Wanted: the driving pulley of a robot's lift, 1,000 a year. It sits on a motor shaft of 14 mm with a 5 mm key, from a shoulder to the shaft's end 26 mm further, where an M5 screw and a 20 mm washer hold it. A 3GT belt, 10 mm wide and 384 mm long, runs with its middle 11.25 mm from that shoulder to a 60-tooth pulley 110.9 mm away and pulls 72 N at the peak; two loose flanges, 40 mm bore, 49 mm outside and 1.5 mm thick, are to keep it in place.

The belt's length settles the teeth: (384 − 2 × 110.9) / 1.5 leaves 108 for both pulleys, so this one has 48. That makes it 45.1 mm over the teeth and 42.7 mm at their roots.

Each flange is pressed on from its own end, onto a 40.08 mm seat that lies below the tooth roots. Between them are 11.5 mm for the 10 mm belt, and the first begins 4 mm from the shoulder, which centres the belt where it should run.

Beyond the second flange a 24 mm hub carries on to 26.5 mm. That is 0.5 mm past the shaft's end, so the washer clamps the pulley and not the shaft. The keyway's corners leave 2.4 mm of hub wall.

Sawn from aluminium bar that already has the 3GT grooves, it needs only turning and a broached keyway; no teeth are cut.

CAD program (FreeCAD, mm):

```python
"""Lift motor pulley."""

import math
import FreeCAD as App
import Part
from FreeCAD import Vector

LEAD_IN, EDGE = 0.5, 0.3  # chamfers
MOTOR_200 = {"shaft": 14, "shaft_l": 30, "key": 5}
SHAFT_SHOULDER = 4
KEY_DEPTH = {3: (1.8, 1.4), 4: (2.5, 1.8), 5: (3, 2.3)}  # DIN 6885: in the shaft, in the hub
HUB_OVER = 0.5  # a hub stands past its shaft, so that the washer clamps it
GT3 = {"pitch": 3, "pitch_line": 0.38, "depth": 1.17, "groove_r": 0.85, "tip_r": 0.3}
LIFT_BELT = {"profile": GT3, "small": 48, "width": 10}  # pulls 72 N at the peak, of 200 allowed
PULLEY_FLANGE_T = 1.5
LIFT_FLANGE = {"seat": 40, "press": 0.08}
BELT_PLAY = 1.5
LIFT_LEAD = 4
HUB_D = 24


def polar(radius, angle):
    return Vector(radius * math.cos(math.radians(angle)), radius * math.sin(math.radians(angle)), 0)


def tip_radius(profile, teeth):
    return teeth * profile["pitch"] / (2 * math.pi) - profile["pitch_line"]


def belt_face(belt):
    """Between the flanges of its small pulley."""
    return belt["width"] + BELT_PLAY


def hub_length(motor):
    return motor["shaft_l"] - SHAFT_SHOULDER + HUB_OVER


def turned(profile):
    """A profile of (diameter, z), revolved."""
    points = [Vector(d / 2, 0, z) for d, z in profile]
    section = Part.Face(Part.makePolygon(points + points[:1]))
    return section.revolve(Vector(0, 0, 0), Vector(0, 0, 1), 360)


def seat(d, mouth, floor):
    """A bore with a lead-in at its mouth."""
    lead = math.copysign(LEAD_IN, floor - mouth)
    return turned([(0, mouth), (d + 2 * LEAD_IN, mouth), (d, mouth + lead), (d, floor), (0, floor)])


def keyway(bore, key, z0, z1):
    """DIN 6885 keyway in a hub, toward +x."""
    return Part.makeBox(bore / 2 + KEY_DEPTH[key][1], key, z1 - z0, Vector(0, -key / 2, z0))


def sleeve(bore, d, z0, z1, edge=LEAD_IN):
    """A ring with chamfered outer edges."""
    return turned([(bore, z0), (d - 2 * edge, z0), (d, z0 + edge), (d, z1 - edge), (d - 2 * edge, z1), (bore, z1)])


def toothed(profile, teeth):
    """The section of a pulley bar: round-bottomed grooves between rounded lands."""
    tip, groove, corner = tip_radius(profile, teeth), profile["groove_r"], profile["tip_r"]
    root = tip - profile["depth"]
    hollow, crest = root + groove, tip - corner
    angle = math.degrees(math.acos((hollow**2 + crest**2 - (groove + corner) ** 2) / (2 * hollow * crest)))
    centre, land = polar(crest, angle), polar(tip, angle)
    flank = centre + (Vector(hollow, 0, 0) - centre).normalize() * corner
    shoulder = centre + (flank + land - centre * 2).normalize() * corner

    def other(p):
        return Vector(p.x, -p.y, 0)

    arcs = [
        (other(land), other(shoulder), other(flank)),
        (other(flank), Vector(root, 0, 0), flank),
        (flank, shoulder, land),
        (land, polar(tip, 180 / teeth), polar(tip, 360 / teeth - angle)),
    ]
    edges = []
    for k in range(teeth):
        turn = App.Rotation(Vector(0, 0, 1), k * 360 / teeth)
        for arc in arcs:
            edges.append(Part.Arc(*[turn.multVec(p) for p in arc]).toShape())
    return Part.Face(Part.Wire(edges))


def toothing(profile, teeth, z0, z1):
    return toothed(profile, teeth).translated(Vector(0, 0, z0)).extrude(Vector(0, 0, z1 - z0))


def keyed_bore(bore, key, length):
    return seat(bore, 0, length).fuse(keyway(bore, key, 0, length))


belt = LIFT_BELT
flange = LIFT_FLANGE
shaft = MOTOR_200
lead = LIFT_LEAD
length = hub_length(MOTOR_200)

first = lead + PULLEY_FLANGE_T
last = first + belt_face(belt)

pulley = sleeve(0, flange["seat"] + flange["press"], 0, last + PULLEY_FLANGE_T, EDGE)
pulley = pulley.fuse(toothing(belt["profile"], belt["small"], first, last))
pulley = pulley.fuse(sleeve(0, HUB_D, last, length)).removeSplitter()
pulley = pulley.cut(keyed_bore(shaft["shaft"], shaft["key"], length)).removeSplitter()

result = pulley
Part.show(result)
```
